The lower plate of a spraying drone's hub (200 a year, wet with spray) lies 50 mm under an upper one; each arm brings 80 N m, and a full 15 kg tank stands on pads 74.5 from its centre. From that centre (x right as seen from ahead, y aft, mm), arms at 45° have clamps at 168 and 204, each with M4 bolts 24 and 8 × 8 tabs 12 to either side of an M4 screw; legs at (±141, ±92) take three M4 at 11.3 radius, one outboard, masts' 12 mm spigots stand at (±196, −45), and side panels' 12 × 1.2 tabs at ±60, 178 out. M5 engine bolts lie at (±72, ±46), M4 at (±13, −142), M3 at (−52, −125±16), (57, −152±16), (−134, 14±16), (±160, ±16), (±32, 146), (±68, 136±24), 20 mm grommets at (0, −97), (±152, −56), (±90, 156), and an 18 mm drain at (80, −90).

With the plates' mid-planes about 52 mm apart, 80 N m from an arm becomes 80 / 0.052 = 1.5 kN in the plane of the sheet. A 1.9 mm plate of 7075-T6 carries that in its plane; bending round the clamps is to be tested. It is laser-cut flat and anodised.

The outline is an octagon 364 mm across its long sides. Two ears widen it to 414 mm, only where the masts stand. One of each leg's three holes falls on an arm bolt, so that bolt serves both.

The slots for the clamps' tabs are 8.64 mm wide, which leaves room for clamps cut from plate at its rolled thickness. The drain gets a 24 mm hole, clear of its 18 mm fitting.

A middle window of 104 × 130 mm and two side windows of 38 × 76 mm save weight. The strips left between them are 36 mm wide and carry two tank pads.

The part in FreeCAD (millimetres):

```python
"""Bottom plate."""

import math
import FreeCAD as App
import Part
from FreeCAD import Vector

ARM_Z = 427  # arms' axis above the floor
ARM_ANGLES = (-45, 45, 135, -135)  # front right, rear right, rear left, front left, as seen from ahead
M3, M4, M5 = 3.4, 4.5, 5.5  # clearance holes
HUB_HALF = 25  # half the room between the plates
PLATE = 1.9
BELLY = -HUB_HALF - PLATE
BOTTOM_FLAT = 182
HUB_CORNER = 122
BAND_FLAT = 179
BAND_T = 1.21
TAB_X, TAB_W = 60, 12
CLAMP_AT = (168, 204)  # root clamps along each arm
CLAMP_T = 7.94
CLAMP_BOLT = 24
CLAMP_TAB = 12
CLAMP_TAB_W = 8
CLAMP_SLOT_PLAY = 0.7  # the clamps are cut from plate as rolled, and their slots take its thickest
MAST_X = 196
MAST_Y = -45
MAST_SPIGOT = 12
POWER_BOARD_AT = (0, 136)
POWER_BOARD_HOLES = (68, 24)
CONVERTER_AT, RADIO_AT, RECTIFIER_AT = (-160, 0), (160, 0), (0, 146)
PUMP_AT, STRAINER_AT, METER_AT = (-52, -125), (57, -152), (-134, 14)
UNIT_SCREW = 16  # bought units have two screws, this far each side of their middle, and the rectifier's are twice as far
DRAIN_AT = (80, -90)  # on the flat of the sump's floor
NOSE_HOLE, SIDE_HOLE, SUPPLY_HOLE, GROMMET_D = (0, -97), (152, -56), (90, 156), 20  # cable holes
CABLE_HOLES = [NOSE_HOLE] + [(s * x, y) for x, y in (SIDE_HOLE, SUPPLY_HOLE) for s in (1, -1)]
LEG_LEAN = 20
LEG_Y = 92
FOOT_R = 22
SKID_X = 279
SKID_Z = FOOT_R - ARM_Z
LEG_CIRCLE = 11.3
MOUNT_AT = (72, 46)
NOSE_SCREWS = (13, -142)
BOTH = (1, -1)


def sin(angle):
    return math.sin(math.radians(angle))


def cos(angle):
    return math.cos(math.radians(angle))


def polar(radius, angle):
    return radius * cos(angle), radius * sin(angle)


def corners(x, y):
    return [(x, y), (-x, y), (-x, -y), (x, -y)]


def turned_by(point, angle):
    return point[0] * cos(angle) - point[1] * sin(angle), point[0] * sin(angle) + point[1] * cos(angle)


def leg_x(z):
    return SKID_X - (z - SKID_Z) * sin(LEG_LEAN) / cos(LEG_LEAN)


ROOT_BOLTS = [turned_by((x, s * CLAMP_BOLT), a) for a in ARM_ANGLES for x in CLAMP_AT for s in BOTH]
LEG_TOPS = corners(leg_x(BELLY), LEG_Y)
LEG_HOLES = [(x + math.copysign(1, x) * u, y + v) for x, y in LEG_TOPS for u, v in (polar(LEG_CIRCLE, a) for a in (0, 120, 240))]
LEG_SCREWS = [p for p in LEG_HOLES if min(math.dist(p, b) for b in ROOT_BOLTS) > 1]  # the third hole of each socket takes a root bolt
CLAMP_SCREWS = [polar(x, a) for a in ARM_ANGLES for x in CLAMP_AT]
UNDER_SCREWS = [(PUMP_AT[0], PUMP_AT[1] + s * UNIT_SCREW) for s in BOTH] + [(x, y + s * UNIT_SCREW) for x, y in (STRAINER_AT, METER_AT) for s in BOTH] + [
    (RECTIFIER_AT[0] + s * 2 * UNIT_SCREW, RECTIFIER_AT[1]) for s in BOTH]
INSIDE_SCREWS = [(x, y + s * UNIT_SCREW) for x, y in (CONVERTER_AT, RADIO_AT) for s in BOTH]
POWER_BOARD_SCREWS = [(POWER_BOARD_AT[0] + x, POWER_BOARD_AT[1] + y) for x, y in corners(*POWER_BOARD_HOLES)]


def outline(points):
    """A face through points (u, v, radius), with round corners."""
    arcs = []
    for i, (u, v, radius) in enumerate(points):
        corner = Vector(u, v, 0)
        before = Vector(*points[i - 1][:2], 0) - corner
        after = Vector(*points[(i + 1) % len(points)][:2], 0) - corner
        before.normalize()
        after.normalize()
        half = before.getAngle(after) / 2
        inward = before + after
        inward.normalize()
        setback = radius / math.tan(half)
        middle = corner + inward * (radius / math.sin(half) - radius)
        arcs.append((corner + before * setback, middle, corner + after * setback))
    edges = []
    for i, arc in enumerate(arcs):
        edges.append(Part.LineSegment(arcs[i - 1][2], arc[0]).toShape())
        edges.append(Part.Arc(*arc).toShape())
    return Part.Face(Part.Wire(edges))


def prism(points, start, end):
    """An outline, extruded along its plane's normal."""
    face = outline(points)
    face.translate(Vector(0, 0, start))
    return face.extrude(Vector(0, 0, end - start))


def post(d, z0, z1, places):
    """Upright bosses or holes."""
    return [Part.makeCylinder(d / 2, z1 - z0, Vector(x, y, z0)) for x, y in places]


def block(xs, ys, zs, radius):
    """A block between limits, with the upright edges rounded."""
    points = [(xs[i], ys[j], radius) for i, j in ((0, 0), (1, 0), (1, 1), (0, 1))]
    return prism(points, *zs)


def slot(length, width, x, y, angle):
    """A slot through the plate, centred on (x, y) and then turned about the hub's axis."""
    box = Part.makeBox(length, width, PLATE, Vector(x - length / 2, y - width / 2, 0))
    box.rotate(Vector(0, 0, 0), Vector(0, 0, 1), angle)
    return box


def about(size, middle=0):
    return middle - size / 2, middle + size / 2


def octagon(flat, left_ear, right_ear):
    """The hub's outline, with an ear at each side."""
    c = HUB_CORNER
    return [(-c, -flat, 8), (c, -flat, 8), (flat, -c, 8), *right_ear, (flat, c, 8), (c, flat, 8), (-c, flat, 8), (-flat, c, 8), *left_ear, (-flat, -c, 8)]


def ear(side, flat, reach, y0, y1):
    points = [(side * flat, y0 - 8, 5), (side * reach, y0, 8), (side * reach, y1, 8), (side * flat, y1 + 8, 5)]
    return points[::side]


def plate_holes():
    """What both plates have: root bolts, mast seats and the band's slots."""
    holes = post(M4, 0, PLATE, ROOT_BOLTS)
    holes += post(MAST_SPIGOT + 0.2, 0, PLATE, [(s * MAST_X, MAST_Y) for s in BOTH])
    holes += [slot(BAND_T + 0.4, TAB_W + 0.4, BAND_FLAT - BAND_T / 2, s * TAB_X, a) for a in (0, 90, 180, 270) for s in BOTH]
    return holes


def nose_screws():
    return [(s * NOSE_SCREWS[0], NOSE_SCREWS[1]) for s in BOTH]


plate = prism(octagon(BOTTOM_FLAT, *[ear(s, BOTTOM_FLAT, 207, MAST_Y - 10, MAST_Y + 10) for s in (-1, 1)]), 0, PLATE)
cuts = [block(about(104), about(130), (0, PLATE), 20)]  # windows for lightness
for s in BOTH:
    cuts.append(block((s * 88, s * 126), about(76), (0, PLATE), 12))
cuts += plate_holes()
cuts += [slot(CLAMP_T + CLAMP_SLOT_PLAY, CLAMP_TAB_W + 0.3, x, s * CLAMP_TAB, a) for a in ARM_ANGLES for x in CLAMP_AT for s in BOTH]
cuts += post(M4, 0, PLATE, LEG_SCREWS + CLAMP_SCREWS + nose_screws())
cuts += post(M5, 0, PLATE, corners(*MOUNT_AT))
cuts += post(M3, 0, PLATE, UNDER_SCREWS + INSIDE_SCREWS + POWER_BOARD_SCREWS)
cuts += post(24, 0, PLATE, [DRAIN_AT])
cuts += post(GROMMET_D, 0, PLATE, CABLE_HOLES)

result = plate.cut(cuts)
Part.show(result)
```
